A finned motor in a compressor cabinet is cooled by 0.2 m³/s of air drawn along it, and this part has to keep that air between the fins; 400 are needed a year. Measured from the outer face of the motor's free end, where the air enters, 36 fins, each 3 mm thick, run from 66 to 306 mm. They rise from a 210 mm frame to 260 mm across. Three M6 threaded bosses, level with the fin tips, stand at 84 mm, one at the bottom and the others 120° to each side, and the cable box starts at 256 mm. A partition 12 to 14 mm from the same face has a 276 mm hole round the motor, from which a slot 152 mm wide runs down to the floor for the motor's support, and the surrounding air may reach 40 °C.

Air takes the easy way, so an open fin is soon bypassed. A plain tube over the fin tips closes the channels. The free area is the ring between 210 and 262 mm less the fins, about 16,600 mm², and 0.2 m³/s passes it at 12 m/s if none slips by outside.

The tube is 247 mm long. It starts 4 mm from the motor's end face, so it reaches through the partition, and it stops 5 mm before the cable box. The last 55 mm of the fins stay open, and the air leaves there.

It is galvanised DX51D sheet, 2 mm, laser-cut with its three 7 mm holes, rolled and welded along one seam. At 266 mm outside, it leaves 5 mm all round in the partition's hole, so the two don't touch when the motor shakes. But that gap is about 4,300 mm², a quarter of the free area between the fins. Left open, it lets a fifth of the air, by area, slip past outside the tube, and the speed between the fins falls below 10 m/s; the slot for the support lets more by. So the partition's designer is asked for a 2 mm EPDM rubber sheet, fixed to the partition on the side where the air enters, once the motor is in place. Its 256 mm hole laps 5 mm onto the tube. Below, it covers the slot down to the floor and is cut to fit round the support, where a little air still leaks. A slit from the hole to the lower edge, just beside the slot, lets it go on past the support, and both edges of the slit are then fixed to the partition.

The bore is 262 mm, which clears the fins by 1 mm a side. The ring has to be rounded again after welding. That mends its shape but not its girth. With 0.1 mm a side, only 0.6 mm of girth is to spare, which the weld's shrinkage can use up, and some tubes won't go over the fins. With 1 mm a side, 6 mm is to spare, and the free area grows by only 5%. The three screws, tightened in turn, draw the sheet in onto the bosses. Between them it bows out by up to 1 mm, which still leaves 4 mm in the partition's hole.

The model, in OpenSCAD:

```openscad
// Motor shroud. z = 0 is the end where the air enters, 4 mm in from the motor's end face; -Y is down.

$fn = 96;

SKIN_T = 2;
CLEAR = 7;
FIN_D = 260;
SHROUD_D = FIN_D + 2; // spare girth for the weld's shrinkage
SHROUD_L = 247;
SHROUD_HOLE = 80;
SHROUD_ANGLES = [30, 150, 270];

eps = 0.01;

module ring(bore, outside, width) {
    difference() {
        cylinder(d = outside, h = width, $fn = 360);
        translate([0, 0, -eps])
            cylinder(d = bore, h = width + 2 * eps, $fn = 360);
    }
}

module screw_hole() {
    translate([SHROUD_D / 2 - SKIN_T, 0, SHROUD_HOLE])
        rotate([0, 90, 0])
            cylinder(d = CLEAR, h = 3 * SKIN_T);
}

module shroud() {
    difference() {
        ring(SHROUD_D, SHROUD_D + 2 * SKIN_T, SHROUD_L);
        for (angle = SHROUD_ANGLES)
            rotate([0, 0, angle])
                screw_hole();
    }
}

shroud();
```
